Users tug on a servo's lead, and the pull must end at the case, not at the solder joints. Design the piece that does this and also closes the lead's opening.

Datum: where the lead's centre crosses the outside of the end wall, x outward, z up. The lead is three wires side by side, 3.9 x 1.3 mm, and can be glued. The wall is 0.9 mm thick at the notch's foot and thickens upward to 1 mm at z 3.7 mm. Its notch is 5.65 mm wide and runs from z −2.2 to 2.2 mm. It is open at the bottom until a cover closes it, so the piece slides in from below with the lead.

Inside, a circuit board lies above z 4.0 mm, from 2.5 mm behind the wall's outer face. Outside, stay within 7 mm of the wall. The lead bends in every direction there. Dry use, 100,000 a year.

The lead has to bend gently outside and be anchored inside, so the piece is soft and has a flange on each side of the wall. It is moulded in TPE, in two halves parted along the lead, with a blade for the passage.

A neck of 5.6 x 4.4 mm fills the notch. Behind the wall a flange 2 mm thick laps it by 1.5 mm at both sides and above, and this takes the pull. It ends at z 3.7 mm, just under the board. The outer flange, 7.4 x 5.2 x 1 mm, covers the notch's edges.

From there a tail tapers from 6.2 x 3.6 to 5.6 x 2.7 mm and ends 4.9 mm from the wall, so it is most flexible where the lead leaves. The passage is 4 x 1.4 mm, which leaves room for threading and glue. A 0.4 mm funnel at the inner end guides the wires in.

The model, in CadQuery:

```python
"""Strain relief. Its origin is where the lead crosses the outside of the end wall."""

import math
import cadquery as cq

CASE_L = 41
LOWER_SEAM = 3.4
UPPER_SEAM = 27.2
SEAM_GROOVE = 0.15  # height of the groove round the case, just under its upper seam
DRAFT = 0.5
WALL = 1
WIRE_D = 1.3
LEAD_Z = 5.6
PASSAGE_W, PASSAGE_H = 3 * WIRE_D + 0.1, WIRE_D + 0.1  # room to thread the lead, and for its glue
NECK_W, NECK_H = 5.6, 2 * (LEAD_Z - LOWER_SEAM)
FLANGE_W, FLANGE_H, FLANGE_T = 7.4, 5.2, 1
ANCHOR_T, ANCHOR_LAP = 2, 1.5  # the inner flange laps the wall at both sides and above
TAIL_END, TAIL_ROOT_W, TAIL_ROOT_H, TAIL_W, TAIL_H, RELIEF_EDGE = 25.2, 6.2, 3.6, 5.6, 2.7, 0.4
BASE_INSET = (UPPER_SEAM - SEAM_GROOVE - LOWER_SEAM) * math.tan(math.radians(DRAFT))
BASE_L = CASE_L - 2 * BASE_INSET

neck_l = WALL
tail_l = TAIL_END - BASE_L / 2 - FLANGE_T
tail_root = cq.Sketch().rect(TAIL_ROOT_W, TAIL_ROOT_H).vertices().fillet(RELIEF_EDGE)
tail_tip = cq.Sketch().rect(TAIL_W, TAIL_H).vertices().fillet(RELIEF_EDGE)
tail = (
    cq.Workplane("YZ")
    .workplane(offset=FLANGE_T)
    .placeSketch(tail_root, tail_tip.moved(cq.Location(cq.Vector(0, 0, tail_l))))
    .loft()
)
flange = cq.Workplane("YZ").rect(FLANGE_W, FLANGE_H).extrude(FLANGE_T).edges("|X").fillet(RELIEF_EDGE)

# neck, inner flange, and the passage with a funnel for threading the lead
neck = cq.Workplane("YZ").rect(NECK_W, NECK_H).extrude(-neck_l)
anchor = (
    cq.Workplane("YZ")
    .workplane(offset=-neck_l)
    .center(0, ANCHOR_LAP / 2)
    .rect(NECK_W + 2 * ANCHOR_LAP, NECK_H + ANCHOR_LAP)
    .extrude(-ANCHOR_T)
    .edges("|X")
    .fillet(RELIEF_EDGE)
)
passage = cq.Workplane("YZ").slot2D(PASSAGE_W, PASSAGE_H).extrude(TAIL_END, both=True)

relief = tail.union(flange).union(neck).union(anchor).cut(passage)
relief = (
    relief.faces("<X")
    .edges(cq.selectors.BoxSelector((-TAIL_END, -PASSAGE_W, -PASSAGE_H), (0, PASSAGE_W, PASSAGE_H)))
    .chamfer(RELIEF_EDGE)
)

result = relief
```
